The floor of a chiller weighing up to 90 kg joins its castors, compressor, frames and side panels, and may be dripped on. With x from the centreline, y forward from the cabinet's rear face and z from the ground, four castor plates, drilled for M6 on a 48 mm square, have their tops at z 70, x ±133, y 60 and 490; the 21 kg compressor stands on M6 studs 200 × 124 mm apart about x −5, y 252. The rear frame's inner face is at y 2.7, the front frame's foot lies at y 541 to 563, the side panels' bottom flanges at z 54.2, bent at a 1.2 mm inside radius, have 5 mm holes at x ±198, y 100 and 463, a 10 mm overflow hose passes down at x 150, y 405, the covers' inner faces at x ±205.3 and y 602.8 limit the room, and 1,500 are needed a year. Rivets of 4 mm hold the rear frame at x ±177, z 52, the front frame's foot at x 0 and ±130, y 550, the evaporator's post at x −171, y 85 and 129, two valve stands at x 12 and 108, y 121 and 145, and the header's stand at x 57 and 73, y 88.6. The filter-drier's clip takes an M4 screw at x 138, y 326, and the floor's earth lead an M4 stud at x 150, y 160.

This floor passes up to 90 × 9.81 = 883 N to its castors. I punch it from 3 mm DC01 steel, bend it on a brake at a 3 mm inside radius and powder-coat it.

Each side turns down and then outward. That makes an edge 18.8 mm deep from y 45 to 518, past both castor centres, so the floor is far stiffer between them than a flat sheet. The side panels' flanges are screwed up under the outward rails, which carry M4 clinch nuts because the fitted panels hide the nut side. Square lower edges on the rails, at x ±205, would lie √(0.9² + 1.2²) = 1.5 mm from the centre of the panels' 1.2 mm bends, so they would foul the panels by 0.3 mm and keep the flanges from seating flat. I therefore chamfer those two edges 1 mm, over their full length, on the flat blank. The rails' flat undersides then end at x ±204, just short of the bends, which start at x ±204.1.

The castor holes are drawn up into collars and tapped. They give 3 + 2.6 = 5.6 mm of M6 thread, where the plain sheet would give 3 mm. A lip turned down at the rear lies flat against the rear frame for riveting, and the front frame's foot is riveted to the floor. An 11 mm hole passes the overflow hose.

The part in build123d (millimetres):

```python
"""Base."""

from build123d import *

RIGHT, LEFT, FORE, AFT, UP, DOWN = (1, 0, 0), (-1, 0, 0), (0, 1, 0), (0, -1, 0), (0, 0, 1), (0, 0, -1)
BOTH, CUT, FOOTED = (1, -1), Mode.SUBTRACT, (Align.CENTER, Align.CENTER, Align.MIN)
HALF = 206.5
DEPTH = 563
SKIN, FRAME, PLATE, PAN = 1.2, 1.5, 2, 3  # sheet: covers, frames, shelf, base; each is bent at a radius of its thickness
DECK, LIP_Z, LEDGE_Y, LEDGE_Z = 73, 45.5, 598, 57  # top of the base, edge of its rear lip, its front ledge
UNDER = DECK - PAN
SIDE_LO = 53
SIDE_HI = 646
FRAME_HALF = 190.5
INNER = FRAME_HALF - FRAME
TAB_X = 108.5
TAB_SCREW_Z = 637
SHELF_Z = 401
CASTOR_X = 133
CASTOR_Y = (60, 490)
CASTOR_HOLES = 48
COLLAR = 2.6
CLINCH_HOLE = 5.4
CLIP = 1.2
BAND = 0.8
SWITCHGEAR_X = 84
HOOD_Y = (160, 378)
HOOD_H = 100
GEAR_Z, HOOD_Z = SHELF_Z + 14, SHELF_Z + 12  # the switchgear stands on a deck, clear of anything spilt on the shelf
GEAR_Y = (HOOD_Y[0] + 2, HOOD_Y[1] - 2)
TIE_HOLE = 4.8
TUBE_PITCH = 28
LEVELS = 10
COIL_Z = 222
COIL_HALF = 149
COIL_DEPTH = 64
COIL_Y = DEPTH - FRAME - COIL_DEPTH / 2
COIL_BACK = COIL_Y - COIL_DEPTH / 2
LEVEL_Z = [COIL_Z + (LEVELS - 1) * TUBE_PITCH / 2 - k * TUBE_PITCH for k in range(LEVELS)]
LINE = (7.94, 0.7)
HEADER = (22.22, 1.1)
SOCKET = 8
NIPPLE = 40
SHROUD_Y = 452
FAN_HOLES = 240
FAN_FLANGE = 3
COMPRESSOR_X = -5
COMPRESSOR_Y = 252
COMPRESSOR_FEET = (200, 124)
LOOP_X = COIL_HALF + SKIN + CLIP + LINE[0] / 2
RISER_Y = 466
HOT_TEE_Z = 170
BYPASS_TOP = 320
BYPASS_Y = 365
HANGER_AT = 60
WATER_Y = 86
GAS_Y = 128
LOW_Z = 162
POST_X = PLATE - INNER  # outer face of the evaporator's post
EVAPORATOR_Y = (WATER_Y + GAS_Y) / 2
EVAPORATOR_MOUTH = -110
JOINT = NIPPLE - 2 * SOCKET  # bare tube between two sockets: room for a wet rag, a cutter or a clip
TEE_L = 30
EXPANSION_L = 56
TEE_X = EVAPORATOR_MOUTH + JOINT + TEE_L / 2
EXPANSION_X = TEE_X + JOINT + (TEE_L + EXPANSION_L) / 2
DRIER_X = 170
DRIER_Y = 312
DRIER_Z = LEVEL_Z[-1]
DRIER_D = 44
VALVE_STAND_X, CLIP_REACH = (EXPANSION_X + (EXPANSION_L + JOINT) / 2, 132), 12
STAND_X = 65
FOAM = 5
OVERFLOW_AT = (150, 405)
THIN_HOSE = (10, 2)


def at(point, axis=UP, x_dir=None):
    """The place whose z axis is axis."""
    return Location(Plane(point, x_dir=x_dir or (FORE if axis[0] else RIGHT), z_dir=axis))


def block(x, y, z, mode=Mode.ADD):
    """A box between two values on each axis."""
    with Locations((sum(x) / 2, sum(y) / 2, sum(z) / 2)):
        Box(abs(x[1] - x[0]), abs(y[1] - y[0]), abs(z[1] - z[0]), mode=mode)


def holes(places, d):
    """Holes through the sheets that lie under fasteners."""
    with Locations(*[place * Pos(0, 0, -2) for place in places]):
        Cylinder(d / 2, 9, mode=CUT)


def behind(places, depth):
    """The far face of what fasteners pass through, with z away from their heads."""
    return [place * at((0, 0, -depth), DOWN) for place in places]


def bent(axis, points, t, span, radius=None):
    """Sheet folded along a middle line, over a span along the axis."""
    plane = {RIGHT: Plane.YZ, FORE: Plane.XZ, UP: Plane.XY}[axis]
    with BuildPart() as sheet:
        with BuildSketch(Plane(Vector(axis) * min(span), plane.x_dir, plane.z_dir)):
            with BuildLine():
                FilletPolyline(*points, radius=radius or 1.5 * t)
            trace(line_width=t)
        extrude(amount=max(span) - min(span), dir=axis)
    return sheet.part


def mirrored(points):
    return [(-a, b) for a, b in points[::-1]] + points


OTHER_SIDE = Pos(0, DEPTH) * Rot(0, 0, 180)
CASTORS = [Pos(s * CASTOR_X, y, UNDER) for y in CASTOR_Y for s in BOTH]
CASTOR_BOLTS = [c * at((a * CASTOR_HOLES / 2, b * CASTOR_HOLES / 2, -2), DOWN) for c in CASTORS for a in BOTH for b in BOTH]
MOUNTS = [Pos(COMPRESSOR_X + a * COMPRESSOR_FEET[0] / 2, COMPRESSOR_Y + b * COMPRESSOR_FEET[1] / 2, DECK) for a in BOTH for b in BOTH]
GRILLE_SCREWS = [at((s * x, 0, z), AFT) for x, z in ((TAB_X, 606.5), (127, 424.5), (176.3, 337.5), (176.3, 110)) for s in BOTH]
TOP_SCREWS = [at((s * TAB_X, 0, TAB_SCREW_Z), AFT) for s in BOTH]
SIDE_TOP_SCREWS = [at((s * 178, y, SIDE_HI)) for y in (14, DEPTH - 14) for s in BOTH]
SIDE_FOOT_SCREWS = [at((s * 198, y, SIDE_LO), DOWN) for s in BOTH for y in (100, DEPTH - 100)]
COIL_SCREWS = [at((s * 163, DEPTH, COIL_Z + k * 4 * TUBE_PITCH), FORE) for s in BOTH for k in BOTH]
SHROUD_SCREWS = [at((s * 163, COIL_BACK - SKIN, COIL_Z + k * 4 * TUBE_PITCH), AFT) for s in BOTH for k in BOTH]
TRIM_SCREWS = [at((x, DEPTH - FRAME, z), AFT) for x in (28, 84) for z in (420, 631)]
FAN_SCREWS = [at((a * FAN_HOLES / 2, SHROUD_Y - FAN_FLANGE, COIL_Z + b * FAN_HOLES / 2), AFT) for a in BOTH for b in BOTH]
CONTACTOR, RELAY, PSU = [Pos(x, y, GEAR_Z) for x, y in ((101, 224), (60, 258), (98, 334))]
HOOD_SCREWS = [Pos(SWITCHGEAR_X, y + s * 10, HOOD_Z + HOOD_H) for y, s in zip(GEAR_Y, BOTH)]
CONTACTOR_SCREWS = [unit * Pos(0, s * reach, 2) for unit, reach in ((CONTACTOR, 36), (RELAY, 30)) for s in BOTH]
BALL_STUDS = [at((s * 180, DEPTH, z), FORE) for s in BOTH for z in (140, 355)]
STAND_Y = WATER_Y + HEADER[0] / 2 + FOAM + BAND - 0.3
CLIP_SCREW, DRIER_SCREW = at((STAND_X, STAND_Y - BAND, LOW_Z - 28), AFT), at((DRIER_X - 32, DRIER_Y + 14, DRIER_Z - DRIER_D / 2), UP, AFT)
BYPASS_WAY = Vector(LOOP_X - TEE_X, BYPASS_Y - GAS_Y).normalized()
HANGER = at(Vector(TEE_X, GAS_Y, BYPASS_TOP) + BYPASS_WAY * HANGER_AT, UP, tuple(BYPASS_WAY))
HANGER_SCREW = at((0, -CLIP_REACH, LINE[0] / 2), DOWN, LEFT)
PIPE_SCREWS = [*[at((x, GAS_Y + CLIP_REACH, LOW_Z - LINE[0] / 2), UP, LEFT) for x in VALVE_STAND_X], at((LOOP_X - LINE[0] / 2, RISER_Y + CLIP_REACH, HOT_TEE_Z + 30), RIGHT, UP),
               HANGER * HANGER_SCREW]
LOOM_SCREWS = [at((x, DEPTH - FRAME - CLIP, z), AFT, way) for x, z, way in ((45, 565, RIGHT), (96, 455, UP))]
LIP_RIVETS = [at((s * 177, SKIN, 52), AFT) for s in BOTH]
FOOT_RIVETS = [at((x, DEPTH - 13, UNDER), DOWN) for x in (-130, 0, 130)]
POST_RIVETS = [at((POST_X + 16, EVAPORATOR_Y + s * 22, UNDER), DOWN) for s in BOTH]
VALVE_RIVETS = [at((x - 24, GAS_Y + y, UNDER), DOWN) for x in VALVE_STAND_X for y in (-7, 17)]
STAND_RIVETS = [at((STAND_X + s * 8, STAND_Y - 14, UNDER), DOWN) for s in BOTH]
TIE_MOUNTS = {  # sheet and place; the wires lie along its x
    **{name: ("Shelf-1", at((x, y, SHELF_Z - PLATE), DOWN, way)) for name, x, y, way in (
        ("trunk 1", 92, 448, FORE), ("trunk 2", 100, 315, FORE), ("trunk 3", 112, 190, FORE), ("high 1", 176, 335, FORE), ("low 1", -15, 280, LEFT), ("low 2", -155, 265, LEFT),
        ("cord 1", -95, 242, LEFT), ("cord 2", 0, 242, LEFT))},
    **{name: ("Shelf-1", at((x, y, SHELF_Z), UP, FORE)) for name, x, y in (("branch", 92, 465), ("earth", 62, 470), ("probe 1", -145, 200), ("probe 2", -145, 335), ("probe 3", -145, 470))},
    **{name: ("Front frame-1", at((x, DEPTH - FRAME, z), AFT, way)) for name, x, z, way in (("probe 4", -120, 490, UP), ("probe 5", -110, 595, RIGHT))}}
CLINCHED = {"Base-1": behind(SIDE_FOOT_SCREWS, SKIN + PAN) + behind([DRIER_SCREW], DRIER_SCREW.position.Z - UNDER),  # the nuts that are pressed into each sheet
            "Rear frame-1": behind(GRILLE_SCREWS + TOP_SCREWS + SIDE_TOP_SCREWS[:2], SKIN + FRAME),
            "Front frame-1": behind(SIDE_TOP_SCREWS[2:], SKIN + FRAME) + behind(BALL_STUDS, FRAME) + behind(LOOM_SCREWS, CLIP + FRAME),
            "Trim-1": behind(TRIM_SCREWS, FRAME + SKIN),
            "End plate-1": behind(COIL_SCREWS[:2], FRAME + SKIN) + behind(SHROUD_SCREWS[:2], 2 * SKIN),
            "End plate-2": behind(COIL_SCREWS[2:], FRAME + SKIN) + behind(SHROUD_SCREWS[2:], 2 * SKIN),
            "Switchgear deck-1": behind(CONTACTOR_SCREWS, 2 + FRAME) + behind(HOOD_SCREWS, SKIN + FRAME),
            "Shroud-1": behind(FAN_SCREWS, FAN_FLANGE + SKIN) + behind(PIPE_SCREWS[2:3], CLIP + SKIN),
            **{f"Valve stand-{k}": behind([screw], CLIP + FRAME) for k, screw in enumerate(PIPE_SCREWS[:2], 1)},
            "Header stand-1": behind([CLIP_SCREW], BAND + FRAME),
            "Pipe hanger-1": behind(PIPE_SCREWS[3:], CLIP + FRAME)}
EARTHED = {  # sheet, stud, thickness, the angle of each ring: two at most, and the inlet's alone
    **{name: ("Rear frame-1", at((FRAME_HALF, 22, z), LEFT), FRAME, turns) for name, z, turns in (("inlet", 450, [0]), ("rear high", 560, [15, -45]), ("rear low", 355, [0]))},
    "base": ("Base-1", Pos(150, 160, UNDER), PAN, [-90]),
    **{name: ("Switchgear deck-1", Pos(x, y, GEAR_Z - FRAME), FRAME, turns) for name, x, y, turns in (("feed", 58, 188, [110, 60]), ("supply", 56, 316, [-90]), ("motors", 58, 352, [-115, -65]))},
    "deck wall": ("Switchgear deck-1", at((SWITCHGEAR_X, GEAR_Y[1] - FRAME / 2, 444), FORE), FRAME, [80]),
    **{name: ("Front frame-1", at((56, DEPTH, z), AFT), FRAME, [turn]) for name, z, turn in (("front low", 460, -90), ("front high", 615, 0))},
    "front left": ("Front frame-1", at((-FRAME_HALF, DEPTH - 22, 590), RIGHT), FRAME, [180]),
    "top": ("Top cover-1", at((60, DEPTH, 654), AFT), SKIN, [180]),
    "right": ("Side panel-1", at((185, 100, SIDE_HI), DOWN), SKIN, [-90]), "left": ("Side panel-2", OTHER_SIDE * at((185, 100, SIDE_HI), DOWN), SKIN, [-90])}


def insert_holes(sheet):
    """Holes for a sheet's clinch nuts, earth studs and tie mounts."""
    for place in CLINCHED.get(sheet, []):
        holes([place], CLINCH_HOLE)
    for name, place, t, _ in EARTHED.values():
        if name == sheet:
            holes([place * Pos(0, 0, t)], 4)
    for name, place in TIE_MOUNTS.values():
        if name == sheet:
            holes([place], TIE_HOLE)


mid, lip, wall = DECK - PAN / 2, SKIN + FRAME + PAN / 2, INNER - 1.5 * PAN
flat, foot = wall - 1.5 * PAN, SIDE_LO + SKIN + PAN / 2
with BuildPart() as base:
    add(bent(RIGHT, [(lip, LIP_Z), (lip, mid), (LEDGE_Y - PAN / 2, mid), (LEDGE_Y - PAN / 2, LEDGE_Z)], PAN, (-flat, flat)))
    add(bent(FORE, mirrored([(wall, mid), (wall, foot), (HALF - 1.5, foot)]), PAN, (45, DEPTH - 45)))  # the sides are screwed under these rails
    chamfer([edge for edge in base.edges().filter_by(Axis.Y) if abs(edge.center().X) > HALF - 2 and edge.center().Z < foot], 1)  # clears the bends of the sides
    block((PAN - INNER, INNER - PAN), (lip - PAN / 2, lip + PAN / 2), (LIP_Z, DECK - 3 * PAN))
    holes(LIP_RIVETS + FOOT_RIVETS + POST_RIVETS + VALVE_RIVETS + STAND_RIVETS, 4.1)
    holes(MOUNTS, 6.6)
    holes([Pos(*OVERFLOW_AT, DECK)], THIN_HOSE[0] + 1)
    insert_holes("Base-1")
    with Locations(*behind(CASTOR_BOLTS, 2)):  # extruded and tapped collars
        Cylinder((6 + PAN) / 2, PAN + COLLAR, align=FOOTED)
        Cylinder(3, PAN + COLLAR, align=FOOTED, mode=CUT)

result = base.part
```
